A 750 W servo motor turns a robot's forearm through a pair of spur gears, and this is the small one. From the motor's flange, the shaft is Ø19 and 35 mm long, with a Ø22 shoulder that ends at 4 mm and a key 6 mm wide, and the flange's raised pilot is 3 mm high. The wheel has 60 teeth of module 1.5, 20°, between 20 and 37 mm, and its axis is 66 mm from the shaft. The pinion goes in with the motor, through a Ø67 hole, into a greased room that ends at 46 mm. It carries 5.5 N m at peak and up to 4,430 rpm, in both directions, with little backlash. One goes into each of 300 robots a year.

A 66 mm centre distance and 60 teeth leave 28 for the pinion. It is Ø45 over the tips and passes the motor's hole with room to spare. The teeth run from 19 to 37 mm and cover the wheel's whole face.

The tooth force is 5.5 / 0.021 = 260 N, and flank pressure about 430 MPa with load factors, under 60% of what 42CrMo4 at 30 HRC endures. So it is made from heat-treated bar: turned, broached for the key, bore ground, and teeth hobbed last, from that bore.

The hub reaches back to 4 mm, where it stands against the shaft's shoulder and clears the motor's pilot by 1 mm. Its Ø36 lies under the Ø38 tooth root, so the hob runs out freely. The key takes the torque. An M5 set screw over it, 12 mm from the flange, keeps the pinion from creeping along the shaft.

The model, in CadQuery:

```python
"""J4 pinion."""

import math
import cadquery as cq

SHAFT_D = 19
KEY = (6, 2.5)  # ISO 773: width, height above the shaft
KEYWAY_R = SHAFT_D / 2 + KEY[1] + 0.3

MODULE = 1.5
TEETH = 28
Z0, Z1 = 19, 37
BACKLASH = 0.03  # off each tooth's thickness
TIP_D = MODULE * (TEETH + 2)


def polar(r, angle):
    return (r * math.cos(math.radians(angle)), r * math.sin(math.radians(angle)))


def tooth_gaps():
    """What the hob takes out of the blank: involute gaps of 20 degrees, with a tooth on +x."""
    pitch_r, angle = MODULE * TEETH / 2, math.radians(20)
    base, root, tip = pitch_r * math.cos(angle), pitch_r - 1.25 * MODULE, TIP_D / 2 + 0.3

    def involute(r):
        a = math.acos(min(base / r, 1))
        return math.tan(a) - a

    def half(r):
        return math.degrees(math.pi / 2 / TEETH - BACKLASH / 2 / pitch_r + involute(pitch_r) - involute(r))

    radii = [base + (tip - base) * t for t in (0, 0.15, 0.4, 0.7, 1)]
    step = 360 / TEETH
    gaps = cq.Workplane("XY", origin=(0, 0, Z0)).circle(tip + 2).moveTo(*polar(root, -half(base)))
    for k in range(TEETH):
        at = k * step
        up = [polar(r, at - half(r)) for r in radii]
        down = [polar(r, at + half(r)) for r in reversed(radii)]
        gaps = (
            gaps.lineTo(*up[0])
            .spline(up[1:], includeCurrent=True)
            .lineTo(*down[0])
            .spline(down[1:], includeCurrent=True)
            .lineTo(*polar(root, at + half(base)))
        )
        if k < TEETH - 1:
            gaps = gaps.lineTo(*polar(root, at + step - half(base)))
    return gaps.close().extrude(Z1 - Z0)


outside = [(35, 4), (36, 4.5), (36, Z0), (TIP_D, Z0), (TIP_D, Z1)]
inside = [(SHAFT_D + 1, 4), (SHAFT_D, 4.5), (SHAFT_D, Z1)]

blank = (
    cq.Workplane("XZ")
    .polyline([(d / 2, z) for d, z in outside + inside[::-1]])
    .close()
    .revolve(360, (0, 0, 0), (0, 1, 0))
)

# ISO 773 keyway, on +x
keyway = cq.Workplane("XY", origin=(0, 0, 4)).box(KEYWAY_R, KEY[0], Z1 - 4, centered=(False, True, False))

# set screw, M5 through the hub into the keyway
set_screw = cq.Workplane("YZ", origin=(11, 0, 12)).circle(5 / 2).extrude(8)

result = blank.cut(tooth_gaps()).cut(keyway).cut(set_screw)
```
